This piece carries two motors of a 5-inch racing quadcopter and is the part most often broken in crashes. Two identical ones go into each frame, one turned half round, so we need 1,000 a year.

Datum: the frame's centre, y towards the motors.
- Motor axes at (±77, 65). Each motor has two M3 screws on a 16 mm circle, set fore and aft, and a shaft clip up to 6 mm across that sticks out below.
- Two M4 screws at (±15, 28) clamp the piece between a flat plate and a 6 mm round standoff.
- One M3 screw at (0, 24.3) holds it to the plate, with a 5.5 mm nut on the free face.
- Circuit boards reach y = 15; stay beyond y = 17.
- Each motor pulls 20 N square to the plate.
- Low cost matters more than the last bit of stiffness. We do not cut carbon-fibre.

Both motors sit on one flat boomerang, so the pull of each leg runs through an unbroken middle instead of ending at a joint. It is routed from 5 mm phenolic laminate, which is cheap and light.

Each leg is 8.5 mm wide and points straight at its motor axis, 72 mm from the column. At 20 N it bends 20 x 72³ / (3 x 7,000 x 88.5) = 4 mm. That is soft, and is the price of the cheap sheet.

The weakest section is beside the centre hole, where 4.7 mm of width is left: 20 x 62 / 19.6 = 63 MPa without help from the plate, against about 100 MPa. The outer edge swells to a 4.6 mm radius round each column, which leaves 2.5 mm of wall outside the 4.2 mm hole.

Each pad has a 7.2 mm relief for the shaft clip and ends in a point beyond the outer motor screw. The inner edge stays at y = 20.5, clear of the boards. One face has a 0.3 mm edge chamfer.

CAD program (CadQuery, mm):

```python
"""Arm. Boomerang with a motor pad at each end; the front arm is the same piece turned round."""

from math import cos, radians, tan
import cadquery as cq

MOTOR_X, MOTOR_Y = 77, 65                   # rotor axes: 127 mm propeller discs clear each other by 27 and 3
COLUMN_X, COLUMN_Y = 15, 28
KEEPER_Y = 24.3                             # centre screw, which keeps each arm on its plate
ARM_T = 5
M3_CLEAR, M4_CLEAR = 3.2, 4.2               # close holes: in a crash the shanks bear on them
LEG_W, LEG_SWEEP = 8.5, 31.5
BAR_INNER_Y, BAR_X, BAR_R = 20.5, 18, 3     # straight inner edge of the boomerang's middle
ROOT_X, ROOT_R, CROTCH_Y, CROTCH_R = 20.3, 6, 28.4, 14
BOSS_R, BOSS_BLEND = 4.6, 6                 # the outer edge swells round each column
MOTOR_PITCH, MOTOR_RELIEF = 16, 7.2         # 22xx and 23xx motors: two M3 on a 16 mm circle, and room for the shaft's clip
PAD_NECK, PAD_INNER_R, PAD_OUTER_R = 8.3, 12, 22
PAD_LOBE = (3.4, -12, 3.6)                  # corners of the pad about the rotor axis: x, y, radius
PAD_FLANK = [(3.9, -4.8, 8), (6.2, 0, 5), (3.7, 5.4, 10)]
PAD_BUMPER, PAD_SHOULDER = (3.2, 13.8, 0.4), (-3.2, 10.7, 4)
ARM_CHAMFER = 0.3
SIDES = (-1, 1)
REAR_COLUMNS = [(s * COLUMN_X, COLUMN_Y) for s in SIDES]
KEEPER = (0, KEEPER_Y)
MOTORS = [(s * MOTOR_X, MOTOR_Y) for s in SIDES]
MOTOR_HOLES = [(x, y + s * MOTOR_PITCH / 2) for x, y in MOTORS for s in SIDES]


def both_sides(half):
    """The points of a right half, followed by those of the left half on the way back."""
    return [(x, y) for x, y, *_ in half] + [(-x, y) for x, y, *_ in reversed(half) if x]


def round_corners(sketch, corners):
    """Fillets the corner nearest to each (x, y, radius), and its twin across the centre line."""
    for x, y, radius in corners:
        for side in SIDES if x else (1,):
            nearest = cq.selectors.NearestToPointSelector((side * x, y, 0))
            sketch.reset().vertices(nearest).fillet(radius).reset()


def on_leg(x, edge):
    """The point at x on a leg's inner (-1) or outer (1) edge; the leg points at its rotor axis."""
    sweep = radians(LEG_SWEEP)
    return x, MOTOR_Y + (x - MOTOR_X) * tan(sweep) + edge * LEG_W / 2 / cos(sweep)


def arm_outline():
    pad = [(MOTOR_X + x, MOTOR_Y + y, r) for x, y, r in (PAD_LOBE, *PAD_FLANK, PAD_BUMPER, PAD_SHOULDER)]
    corners = [(BAR_X, BAR_INNER_Y, BAR_R), (*on_leg(ROOT_X, -1), ROOT_R),
               (*on_leg(MOTOR_X - PAD_NECK, -1), PAD_INNER_R), *pad, (*on_leg(MOTOR_X - PAD_NECK, 1), PAD_OUTER_R)]
    points = both_sides([*corners, on_leg(COLUMN_X, 1), (COLUMN_X, CROTCH_Y)])
    outline = (
        cq.Sketch()
        .polygon([*points, points[0]])
        .push(REAR_COLUMNS)
        .circle(BOSS_R)
        .reset()
        .clean()
    )
    round_corners(outline, [*corners, (*on_leg(COLUMN_X, 1), BOSS_BLEND), (COLUMN_X - BOSS_R, CROTCH_Y, CROTCH_R)])
    return outline


arm = (
    cq.Workplane("XY")
    .placeSketch(arm_outline())
    .extrude(ARM_T)
    .faces(">Z").edges().chamfer(ARM_CHAMFER)
)
arm = arm.pushPoints(MOTORS).circle(MOTOR_RELIEF / 2).cutThruAll()
arm = arm.pushPoints([*MOTOR_HOLES, KEEPER]).circle(M3_CLEAR / 2).cutThruAll()
arm = arm.pushPoints(REAR_COLUMNS).circle(M4_CLEAR / 2).cutThruAll()

result = arm
```
